In a flat gearbox, this wheel slows the drive from 429 to 88 rpm. Take z = 0 at the bearing ring in front of it.
- Driving pinion: 14 teeth, module 0.8, 20°, shift +0.4; axis 32.8 mm away; present from z 0.5 to 19.
- Own shaft: 11.02 mm seat; a shoulder at z 11 stops the wheel. A 3 mm wide, 8 mm long key stands 1.2 mm proud.
- The bearing's inner ring, about 15 mm outside, presses on the front; its outer ring must not be touched.
- 46 mm away runs a shaft with a 35 mm collar. Its bearing ends at z 0 and its wheel starts at z 11.5; both overlap this wheel in plan.
- It carries 11.7 N m in both directions, in grease, for more than 5000 hours.
- Yearly need: 5,000.

Two axes 32.8 mm apart at module 0.8 hold 82 teeth in all, so the wheel has 68. Its −0.4 shift matches the pinion, and its 55.4 mm outside clears the neighbour's collar by 0.8 mm.

The flanks bear about 965 MPa, which calls for carburised 16MnCr5. The blank is turned, broached and hobbed, and the bore is ground after hardening.

The toothed rim is 10 mm wide. A hub 13.5 mm across stands 0.5 mm proud on each side. In front it touches only the bearing's inner ring, and it keeps the teeth off the neighbouring bearing there and 1 mm from the wheel behind.

With an 11.00 mm bore the shaft grips by 0.02 mm, about 180 MPa of pressure. At a friction of 0.12 that holds 0.12 × 180 × π × 11²/2 × 9 = 37 N m at the nominal fit. The keyway, 1.4 mm deep, lets the key back up a loose one.

The part in FreeCAD (millimetres):

```python
"""Second wheel."""

import FreeCAD as App
import Part
from FreeCAD import Vector
from math import acos, cos, degrees, pi, radians, sin, tan

PRESSURE_ANGLE = 20

# Thinning is the wheel's share of the backlash
MODULE, TEETH, SHIFT, THINNING = 0.8, 68, -0.4, 0.05
PITCH_D = MODULE * TEETH
TIP_D = PITCH_D + 2 * MODULE * (1 + SHIFT)
ROOT_D = PITCH_D - 2 * MODULE * (1.25 - SHIFT)

FACE, BORE, HUB_D, PROUD = 10, 11, 13.5, 0.5
KEY_W, KEY_HUB_DEPTH = 3, 1.4


def polar(r, angle):
    return Vector(r * cos(radians(angle)), r * sin(radians(angle)), 0)


def tooth_outline():
    """The section of the gear, with a tooth on +X."""
    pressure = radians(PRESSURE_ANGLE)
    base, root, tip = PITCH_D / 2 * cos(pressure), ROOT_D / 2, TIP_D / 2 + 0.01
    at_pitch = (pi / 2 + 2 * SHIFT * tan(pressure)) / TEETH - THINNING / PITCH_D

    def half_tooth(r):
        return degrees(at_pitch + tan(pressure) - pressure - tan(acos(base / r)) + acos(base / r))

    def spline(points):
        curve = Part.BSplineCurve()
        curve.interpolate(points)
        return curve.toShape()

    foot = max(base + 0.02, root + 0.3 * MODULE)
    radii = [foot + (tip - foot) * (k / 4) ** 1.5 for k in range(5)]
    pitch, edges = 360 / TEETH, []
    for k in range(TEETH):
        rise, fall = ([polar(r, k * pitch + side * half_tooth(r)) for r in radii] for side in (-1, 1))
        next_foot = polar(foot, (k + 1) * pitch - half_tooth(foot))
        edges += [spline(rise), Part.LineSegment(rise[-1], fall[-1]).toShape(),
                  spline(fall[::-1]), Part.Arc(fall[0], polar(root, (k + 0.5) * pitch), next_foot).toShape()]
    return Part.Face(Part.Wire(edges))


def toothed(start, end):
    """The gear's teeth from z = start to z = end; one stands on +X."""
    outline = tooth_outline().translated(Vector(0, 0, start))
    return outline.extrude(Vector(0, 0, end - start))


BORE_CHAMFER = 0.3


def wheel_blank():
    """The wheel without its teeth and keyway."""
    tip, r = TIP_D / 2, BORE / 2
    edge = 0.4 * MODULE
    half = [(HUB_D / 2, 0), (HUB_D / 2 + PROUD, PROUD), (tip - edge, PROUD), (tip, PROUD + edge)]
    bore = [(r + BORE_CHAMFER, 0), (r, BORE_CHAMFER)]
    outside, bore = [points + [(x, length - z) for x, z in points[::-1]] for points in (half, bore)]
    points = [Vector(x, 0, z) for x, z in outside + bore[::-1]]
    section = Part.Face(Part.makePolygon(points + points[:1]))
    blank = section.revolve(Vector(0, 0, 0), Vector(0, 0, 1), 360)
    # The seam lies in a tooth gap and in the keyway, where it splits no face
    return blank.rotated(Vector(0, 0, 0), Vector(0, 0, 1), 180 / TEETH)


length = FACE + 2 * PROUD

body = wheel_blank().common(toothed(-1, length + 1))
keyway = Part.makeBox(BORE / 2 + KEY_HUB_DEPTH, KEY_W, length, Vector(0, -KEY_W / 2, 0))

result = body.cut(keyway)
Part.show(result)
```
